- Joins the knife of a hand-cranked meat grinder to its auger, and centres the auger's front end in the fixed plate.
- Datum: the plate's front face at x 0; x runs back.
- Plate: centre hole 9 mm, x 0 to 4; it can move back to x 5 as the cutters wear.
- Knife: x 4 to 10, square hole 9.6 mm with 0.8 mm corner radii. It must be free to tilt and lie flat on the plate.
- Auger: cast aluminium, nose at x 10, plain hole 8 mm across and 18 mm deep.
- Carries up to 11.2 N m and turns in the plate at 65 turns a minute, wetted by meat juice.
- Never taken out; washed with the auger. 50,000 a year.

The tip rubs in a steel plate and touches meat, so the stud is 420 stainless, hardened. Cold heading forms the square and the thinner shank from wire without waste, and only the pilot is ground.

The pilot is 8.9 mm, which leaves 0.1 mm in the plate. The square is 9.2 mm across flats, with its corners rounded to 12 mm; the 0.4 mm of play lets the knife settle flat. It starts at x 5, so that a worn plate can come back without meeting it.

The shank is 16 mm long and knurled, and its crests cut their own splines in the softer aluminium. At 11.2 N m the force at its 4 mm radius is 2800 N. Over about 375 mm² that is 7.5 MPa of shear. The step from the square to the shank stops on the auger's nose and sets the depth.

The part in FreeCAD (millimetres):

```python
"""Knife stud. Pilot for the plate, square for the knife and knurled shank; only its tip is seen.

It is drawn along z: z here is the brief's x, from the plate's front face back.
"""

import FreeCAD as App
import Part
from FreeCAD import Vector

PLAY = 0.1
PLATE_BORE = 9
PLATE_T = 4
KNIFE_T = 6
SQUARE = 9.2
SQUARE_ROUND = 12
SHANK_D, SHANK_L, KNURL_FIT = 8, 16, 0.08  # the knurl's crests stand 0.25 over the hole and cut their own splines; it is drawn smooth
WEAR = 1  # travel left to the plate for wear of the cutters
NOSE_X = PLATE_T + KNIFE_T

pilot, shank, end = (PLATE_BORE - PLAY) / 2, (SHANK_D + KNURL_FIT) / 2, NOSE_X + SHANK_L

stud = Part.makeCone(pilot - 0.6, pilot, 0.6).multiFuse([
    Part.makeCylinder(pilot, NOSE_X - 0.6, Vector(0, 0, 0.6)),
    Part.makeCylinder(shank, SHANK_L - 1, Vector(0, 0, NOSE_X)),
    Part.makeCone(shank, shank - 0.4, 1, Vector(0, 0, end - 1)),
])

seat = PLATE_T + WEAR
square = Part.makeBox(
    SQUARE, SQUARE, KNIFE_T - WEAR, Vector(-SQUARE / 2, -SQUARE / 2, seat)
).common(Part.makeCylinder(SQUARE_ROUND / 2, KNIFE_T - WEAR, Vector(0, 0, seat)))

result = stud.fuse(square).removeSplitter()
Part.show(result)
```
